A worn lifting frame hangs on two padded shoulder straps. This is the layer of the right one that carries the pull; a 5 mm pad lies under it, and a tape is sewn round the edges of both.

- Start: stitched to a plate on the back. The seam's middle lies 79 mm right of the spine.
- Course: up over the shoulder, about 130 mm above the seam, and down the chest, 240 mm ahead of the plate. It ends about 177 mm right of the middle.
- On the chest a 20 mm strap is sewn on 49 mm below the seam's height, and a 38 mm strap 79 mm below it.
- The 38 mm strap pulls with up to 320 N.
- The arm must swing freely past the armpit.
- Worn all shift, indoors, over a jacket. 20 a year.

The pull runs along a curved course, from near the spine to the outside of the chest. Straight webbing would have to be folded there, so I cut a shaped piece from woven nylon, 1.2 mm thick. The laser seals the edges until the tape covers them.

The blank is about 520 mm long. It starts 56 wide on the plate, then shifts 70 mm sideways over the shoulder blade, so that it lies flat on its way outward. Over the shoulder it is widest, 64 mm, because it presses most there. On the way down the chest its outer edge draws in by 8 mm, and the last 110 mm taper to 30, which keeps the end out of the armpit.

Strength is ample: where the 38 mm strap is sewn on, the piece is still about 34 wide, and 320 N over 34 × 1.2 mm is under 8 MPa. The width is there for comfort and for room to sew. Long curves of 80 to 200 mm radius join the stretches, so the edge tape can follow without puckering.

CAD program (build123d, mm):

```python
"""Right shoulder facing.

x is forward, y toward the spine and z up. It is drawn upright; as worn it leans 15 degrees about x, with its top toward the spine.
The origin lies 150 right of the spine, 141 ahead of the back plate and 5 above the middle of the seam as worn."""

import math
from functools import cache
from build123d import *

BACK_PLATE_X = -141
PAD_T = 5
WEBBING_T = 1.2
CHEST_X = 97
STRAP_RISE = 130
STRAP_DROP = 105
STRAP_W = (64, 30)
STRAP_IN = 70


def sin(degrees):
    return math.sin(math.radians(degrees))


def tan(degrees):
    return math.tan(math.radians(degrees))


def outline(*corners, chamfers=False):
    """A face through corners (x, y) or (x, y, size); size is the corner's radius, or its chamfer."""
    points, edges, ends = [Vector(c[0], c[1]) for c in corners], [], []
    for k, corner in enumerate(corners):
        here = points[k]
        back, on = (points[k - 1] - here).normalized(), (points[(k + 1) % len(points)] - here).normalized()
        size, half = corner[2] if len(corner) > 2 else 0, back.get_angle(on) / 2
        cut = size if chamfers or not size else size / tan(half)
        ends.append((here + back * cut, here + on * cut))
        if size and chamfers:
            edges.append(Edge.make_line(*ends[-1]))
        elif size:
            edges.append(Edge.make_three_point_arc(ends[-1][0], here + (back + on).normalized() * (size / sin(half) - size), ends[-1][1]))
    edges += [Edge.make_line(a[1], b[0]) for a, b in zip(ends, ends[1:] + ends[:1]) if (a[1] - b[0]).length > 1e-6]
    face = Face(Wire(edges))
    return face if face.normal_at().Z > 0 else -face


def runs(path, t):
    """The flats and bends of a strip whose middle follows path, (x, z) or (x, z, inner radius), with its width along y.
    Each is (start in the blank, end in the blank, plane of the underside at the start, angle, inner radius, k factor)."""
    points, out, s = [Vector(p[0], 0, p[1]) for p in path], [], 0
    here = points[0]
    for k in range(1, len(path)):
        ahead = (points[k] - points[k - 1]).normalized()
        up, angle, radius = Vector(-ahead.Z, 0, ahead.X), 0, 0
        if k < len(path) - 1:
            on, radius = (points[k + 1] - points[k]).normalized(), path[k][2]
            angle = math.degrees(math.atan2(on.dot(up), on.dot(ahead)))
        cut = (radius + t / 2) * tan(abs(angle) / 2)
        flat = (points[k] - here).dot(ahead) - cut
        out.append((s, s + flat, Plane(here - up * t / 2, ahead, up), 0, 0, 0))
        s += flat
        if angle:
            factor = 0.38 if radius <= t else 0.43 if radius <= 3 * t else 0.5
            arc = math.radians(abs(angle)) * (radius + factor * t)
            out.append((s, s + arc, Plane(here + ahead * flat - up * t / 2, ahead, up), angle, radius, factor))
            s, here = s + arc, points[k] + on * cut
    return out


def blank_length(path, t):
    return runs(path, t)[-1][1]


def fold(blank, path, t):
    """Adds the flat blank, bent along the path."""
    face, solids = blank.faces()[0], []
    for start, end, plane, angle, radius, _ in runs(path, t):
        if not angle:
            strip = Face.make_rect(end - start, 4000).moved(Pos((start + end) / 2, 0))
            solids += [Solid.extrude(plane * (Pos(-start, 0) * f), plane.z_dir * t) for f in face.intersect(strip).faces()]
            continue
        axis = Axis(plane.origin + plane.z_dir * (radius + t if angle > 0 else -radius), (0, -1, 0))
        spans = [[v.Y for v in face.intersect(Edge.make_line((s, -2000), (s, 2000))).vertices()] for s in (start + (end - start) * k / 16 for k in range(17))]
        cuts = [Wire.make_polygon([plane.from_local_coords((0, y, z)) for y, z in ((min(ys), 0), (max(ys), 0), (max(ys), t), (min(ys), t))]) for ys in spans]
        if all(abs(min(ys) - min(spans[0])) + abs(max(ys) - max(spans[0])) < 1e-4 for ys in spans):
            solids.append(Solid.revolve(Face(cuts[0]), abs(angle), axis if angle > 0 else -axis))
        else:
            solids.append(Solid.make_loft([cut.rotate(axis, angle * k / 16) for k, cut in enumerate(cuts)]))
    add(solids[0].fuse(*solids[1:], tol=1e-4))


FACING = (0, WEBBING_T)


def layer_path(outside, depth, t):
    """The path of a layer of a padded strap, from the corners and radii of the strap's outer face."""
    points = [Vector(*corner[:2]) for corner in outside]
    ahead = [(b - a).normalized() for a, b in zip(points, points[1:])]
    inward = [way.rotate(Axis.Z, math.copysign(90, ahead[0].cross(ahead[1]).Z)) for way in (ahead[0], *ahead, ahead[-1])]
    moved = [p + (a + b) * (depth + t / 2) / (1 + a.dot(b)) for p, a, b in zip(points, inward, inward[1:])]
    return tuple((p.X, p.Y, *[radius - depth - t for radius in corner[2:]]) for p, corner in zip(moved, outside))


def layer_blank(corners, outside, depth, t):
    """A layer's blank from the corners of the facing's; it is shorter in every bend."""
    stretches = list(zip(runs(layer_path(outside, *FACING), WEBBING_T), runs(layer_path(outside, depth, t), t)))
    abreast = lambda s: sum((own[1] - own[0]) * min(1, max(0, (s - outer[0]) / (outer[1] - outer[0]))) for outer, own in stretches)
    return outline(*[(abreast(s), *rest) for s, *rest in corners])


CHEST_FACE = CHEST_X + PAD_T / 2
OVER_SHOULDER = ((BACK_PLATE_X, -10), (BACK_PLATE_X, STRAP_RISE, 90), (21, STRAP_RISE, 85), (CHEST_FACE, 36, 95), (CHEST_FACE, -STRAP_DROP))


def shoulder_strap_corners():
    """It leaves the back plate near the spine, and narrows toward the armpit."""
    end, (wide, narrow) = blank_length(layer_path(OVER_SHOULDER, *FACING), WEBBING_T), STRAP_W
    return ((0, STRAP_IN - wide / 2 + 4, 10), (0, STRAP_IN + wide / 2 - 4, 10), (60, STRAP_IN + wide / 2 - 4, 80), (233, wide / 2, 200), (end - 110, wide / 2, 200),
            (end, narrow / 2, 10), (end, -narrow / 2, 10), (end - 110, -wide / 2 + 8, 200), (218, -wide / 2, 200), (50, STRAP_IN - wide / 2 + 4, 80))


def shoulder_strap_blank(layer):
    return layer_blank(shoulder_strap_corners(), OVER_SHOULDER, *layer)


@cache
def make_right_shoulder_facing():
    with BuildPart() as cloth:
        fold(shoulder_strap_blank(FACING), layer_path(OVER_SHOULDER, *FACING), WEBBING_T)
    return cloth.part


result = make_right_shoulder_facing()
```
